- Sleeve for the mounting screw in each plastic foot of a power module. It carries the clamping force to the copper baseplate and keeps the foot on the plate.
- Datum: the baseplate's top face, on the hole's axis.
- Baseplate: half-hard copper, yield near 250 MPa, about 2.75 mm thick here. The hole is 7.5 mm, widening downward at 30 degrees a side from 2 mm below the datum. Nothing may project from its underside, which lies on a heat sink.
- Foot: bore 9.4 mm, top face 3 mm above the datum, with a recess 10.4 mm across and 0.3 mm deep.
- Screw: M5 with a 10 mm washer, tightened to 5 N m, about 5 kN. The clear hole must be 6.2 to 6.5 mm.
- A cable pulling up with 100 N on the nearest terminal, 15 mm from this screw and 65 mm from the other, puts 100 x 65 / 80 = 81 N on one foot.
- Closed cabinet, some damp, daily warm-ups, ten years.
- 200,000 a year.

Plastic under 5 kN would creep and let the screw go slack, so the force must pass through metal alone. I use a hollow brass rivet. At 200,000 a year it is cold-headed and pierced, then nickel-plated against damp.

The 9.2 mm barrel stands on the copper round the 7.5 mm hole. That ring is 22.3 mm², so it carries 5000 / 22.3 = 224 MPa, close to the copper's yield. The foot's bore leaves no room for a wider seat. Pressing the rivet home with 7 kN beds the seat beyond the screw's load.

The flange is 10.2 mm across and 0.7 mm thick. Its underside stays 0.1 mm above the recess floor, and its top is 0.5 mm above the foot, so the washer can't reach the plastic. If a cable lifts the foot, the flange catches it on about 12 mm²: 81 / 12 = 7 MPa on average.

Below the shoulder, a tail with a 0.55 mm wall is flared into the widening hole. It ends about 0.2 mm short of the sink face. The 6.3 mm bore clears the M5 screw.

CAD program (build123d, mm):

```python
"""Bushing. Hollow rivet: its shoulder stands on the baseplate and takes the mounting screw's load.

The origin is on the hole's axis, 3 mm below the baseplate's top face; z points up.
"""

from math import radians, tan
from build123d import *

MOUNT_D = 6.3
PLAY = 0.1
BASE_T = 3
BASE_HOLE = 7.5
FLARE_Z, FLARE_ANGLE = 1, 30  # the countersink is steep, so that the sink backs the bushing's seat
FOOT_Z = 6
FOOT_BORE = 9.4
SPOT_D, SPOT_DEPTH = 10.4, 0.3
FLANGE_D, FLANGE_T = SPOT_D - 2 * PLAY, 0.7  # thickness
FLANGE_Z = FOOT_Z - SPOT_DEPTH + PLAY  # clear of the plastic, which takes none of the screw's load
BARREL_D, TAIL_D, TAIL_Z = FOOT_BORE - 2 * PLAY, BASE_HOLE - PLAY, 0.45

slope, top_z = tan(radians(FLARE_ANGLE)), FLANGE_Z + FLANGE_T
knee_z = FLARE_Z + (BASE_HOLE - TAIL_D) / 2 / slope
flare = (knee_z - TAIL_Z) * slope
with BuildPart() as bushing:
    with BuildSketch(Plane.XZ) as section:
        Polygon((MOUNT_D / 2 + flare, TAIL_Z), (TAIL_D / 2 + flare, TAIL_Z), (TAIL_D / 2, knee_z),
                (TAIL_D / 2, BASE_T), (BARREL_D / 2, BASE_T), (BARREL_D / 2, FLANGE_Z), (FLANGE_D / 2, FLANGE_Z),
                (FLANGE_D / 2, top_z), (MOUNT_D / 2, top_z), (MOUNT_D / 2, knee_z), align=None)
        fillet(section.vertices().group_by(Axis.Y)[-1], FLANGE_T / 2)
    revolve(axis=Axis.Z)

result = bushing.part
```
